Resist flows from a tee to a pump's inlet fitting through one short, straight line. Datum: tip of the fitting's nose = 0, tee in line ahead; mm.

- Fitting: nose 8.5 long, 6.3 across behind its cone and widening evenly to 6.45 at its root, with a 45° cone at its tip down to 3.95. The tube is pushed over it.
- A nut pulls the tube's end against that cone. Its inside clears 8.1, and its rear hole is 6.5.
- Tee: centre at 45.5. Its socket takes standard 1/4 inch tube, 6.35 x 3.95, which must stand on a floor 10 from the centre and is gripped by a ferrule.
- Resist in PGMEA solvent, 18 to 30 °C, from vacuum up to 172 kPa. No metal, no added seals.
- The joint is opened about once a year.
- 1,500 a year.

Standard PFA tube suits the solvent and both connections, and it can be formed warm. Only the fitting's end needs shaping; the tee's end is cut square and stands on its floor at 35.5.

The other end is flared to fit over the nose. I make the flare 6.22 inside behind its cone, widening to 6.35 at its mouth. That is 0.08 tighter than the nose all along, so it grips the side while its inner cone seals on the tip. No O-ring is needed. The flare's wall is 0.8 behind the cone and 0.74 at the mouth, which makes 7.82 outside. Stretched over the nose it grows to about 7.9, which leaves 0.1 all round in the nut.

It covers 7.5 of the 8.5 nose, so its end stays 1 short of the thread behind. Overall the tube is 43 long. At 172 kPa the pressure puts a hoop stress of 0.172 × 3.17/0.74 = 0.7 MPa in the flare, and the force that tries to push it off is 5 N, which the nut takes. The grip itself stretches the flare by 0.08/6.22 = 1.3%. At a modulus of some 550 MPa that is 7 MPa at first, about half of PFA's yield stress, and it eases as the PFA creeps.

The nut slides on from the plain end, since the flare will not pass its 6.5 hole.

The model, in build123d:

```python
"""Inlet tube."""

from build123d import *

LOW_BOSS = 113.5
HIGH_BOSS = 107.5
FLARE_THREAD = 9.5
NOSE_D = 6.3
NOSE_L = 8.5
LONG_BODY = 7
SHORT_BODY = 3
CORE_DRAFT = 0.01
LONG_TIP, SHORT_TIP = (shoulder + FLARE_THREAD + NOSE_L for shoulder in (LOW_BOSS + LONG_BODY, HIGH_BOSS + SHORT_BODY))
TUBE_D, TUBE_BORE, FLARE_L, FLARE_WALL, FLARE_APEX, FLARE_TIGHT = 6.35, 3.95, 1, 0.8, 3.4, 0.08
TEE_Y = 174
TEE_STOP = 10


def outline(*corners):
    """A face through corners (u, v) or (u, v, radius)."""
    with BuildSketch(mode=Mode.PRIVATE) as face:
        Polygon(*[c[:2] for c in corners], align=None)
        for u, v, r in (c for c in corners if len(c) == 3):
            fillet(face.vertices().sort_by_distance((u, v))[0], r)
    return face.face() if face.face().normal_at().Z > 0 else -face.face()


def turned(*corners, place=Location(), mode=Mode.ADD):
    """A profile of (radius, z), revolved."""
    revolve(place * (Plane.XZ * outline(*corners)), Axis(place), mode=mode)


def nose(tip, length=NOSE_L, tight=0):
    """The side and the 45 degree cone of the nose that a flared 1/4 inch PFA tube is pushed over, up to its tip."""
    r, bore = (NOSE_D - tight) / 2, TUBE_BORE / 2
    return [(r + CORE_DRAFT * (length + bore - r), tip - length), (r, tip + bore - r), (bore, tip)]


def flare(place):
    """A tube's flared end, which lies tight over a nose; place is where the plain tube begins."""
    r, outer, length = TUBE_D / 2, (NOSE_D - FLARE_TIGHT) / 2 + FLARE_WALL, NOSE_L - 1
    turned((TUBE_BORE / 2, FLARE_L), *nose(0, length, FLARE_TIGHT)[::-1], (outer, -length), (outer, FLARE_APEX - outer), (r, FLARE_APEX - r), (r, FLARE_L),
           place=place * Pos(0, 0, -FLARE_L))


def tube_section(plane):
    with BuildSketch(plane, mode=Mode.PRIVATE) as section:
        Circle(TUBE_D / 2)
        Circle(TUBE_BORE / 2, mode=Mode.SUBTRACT)
    return section.sketch


def inlet_line():
    with BuildLine() as line:
        Line((0, FLARE_L), (0, TEE_Y - TEE_STOP - SHORT_TIP))
    return line.wire()


line = inlet_line()
flares = 1

with BuildPart() as tube:
    ends = [Plane(line @ 0, z_dir=line % 0), Plane(line @ 1, z_dir=-(line % 1))]
    sweep(tube_section(ends[0]), line)
    for plane in ends[:flares]:
        flare(plane.location)

result = tube.part
```
